Users reset the breakers in a tap-off box through a window in its lid, without opening the lid. I need the clear cover for that window; 4,000 a year.

Heights count from the box floor. The lid is 1 mm sheet with its underside at 95 mm. The opening is 152 mm wide and runs from x = 133 to x = 217. Under the lid, a frame offers open-topped cradles for a 3.5 mm pivot at x = 140, height 93.25, reaching about 80 mm to either side of centre; the lid closes them. A foam gasket on a ledge at 89.3 mm, a ring from x = 141 to x = 203 and 148 mm wide, is 3 mm thick when free, needs about a quarter of squeeze, and pushes back with up to 18 N.

The cover should swing up by 145 degrees, snap shut on its own, and open with one finger at 3 N or more. It will be knocked now and then, and the devices' markings must be readable.

Clear polycarbonate takes knocks and flexes, so pivots, pane and catch can be one moulding. The pane is 3.5 mm thick and 150.8 mm wide. It lies directly under the lid's level and squeezes the gasket to 2.2 mm. Pivots of 3.5 mm run 4.6 mm past each side into the cradles.

The catch is an arm cut free along the far edge, 2.7 mm wide. Its barb, about 28 mm from the root, hooks 1 mm under the lid's sheet. Moving it that far takes about 3 N, with a strain near 0.5%. That sits right at the lower limit, so the force is still to be tested.

About two fifths of the gasket's push, 7.5 N, bears on the barb. The bare arm would bend by more than 2 mm, so a rib 2.2 mm wide stands 3.5 mm high along it. It makes the arm about seven times as stiff upright, and half as stiff again sideways. The 3 N counts it in; the bare arm would take only about 2 N. A lug rising 6 mm above the lid takes the finger. The mould parts through the pivots.

CAD program (CadQuery, mm):

```python
"""Window flap."""

import cadquery as cq

SHEET = 1
LID_Z = 96
CEILING = LID_Z - SHEET
WINDOW_X, WINDOW_L, WINDOW_W = 175, 84, 152
FLAP_X = 140
FLAP_T = 3.5
FLAP_EDGE, FLAP_ARM, FLAP_ARM_W = WINDOW_X + WINDOW_L / 2 - 0.6, 28, 2.7
FLAP_Z = CEILING - FLAP_T / 2


def pad(length, width, z0, z1, at, r, taper):
    """A moulded block that narrows from z0 to z1."""
    foot = cq.Sketch().rect(length, width).vertices().fillet(r)
    return (
        cq.Workplane("XY", origin=(at[0], at[1], z0))
        .placeSketch(foot)
        .extrude(z1 - z0, taper=taper)
    )


low, reach = CEILING - FLAP_T, FLAP_EDGE - FLAP_X
plate = (
    cq.Workplane("XY", origin=(0, 0, low))
    .moveTo(FLAP_X + reach / 2, 0)
    .rect(reach, WINDOW_W - 1.2)
    .extrude(FLAP_T)
    .moveTo(FLAP_EDGE - FLAP_ARM_W - 1.3, (8 - FLAP_ARM) / 2)  # frees the catch arm
    .slot2D(FLAP_ARM + 8, 2.6, 90)
    .cutBlind(FLAP_T)
    .moveTo(FLAP_EDGE, 7)
    .rect(2 * (FLAP_ARM_W + 2.6), 2)
    .cutBlind(FLAP_T)
)

pivots = (
    cq.Workplane("XZ", origin=(FLAP_X, 0, FLAP_Z))
    .circle(FLAP_T / 2)
    .extrude((WINDOW_W + 8) / 2, both=True)
)

# the barb snaps under the lid's edge
barb = (
    cq.Workplane("XZ")
    .polyline([
        (FLAP_EDGE, low),
        (FLAP_EDGE + 1.6, CEILING - 0.5),
        (FLAP_EDGE + 1.6, CEILING),
        (FLAP_EDGE, CEILING),
    ])
    .close()
    .extrude(5, both=True)
)

result = (
    plate
    .union(pivots)
    .union(barb)
    .union(pad(2.2, FLAP_ARM + 14, CEILING, LID_Z + 2.5, (FLAP_EDGE - 1.4, -7 - FLAP_ARM / 2), r=0.8, taper=2))  # keeps the arm from sagging
    .union(pad(2.4, 11, CEILING, LID_Z + 6, (FLAP_EDGE - 1.4, 0), r=1, taper=2))  # finger lug
)
```
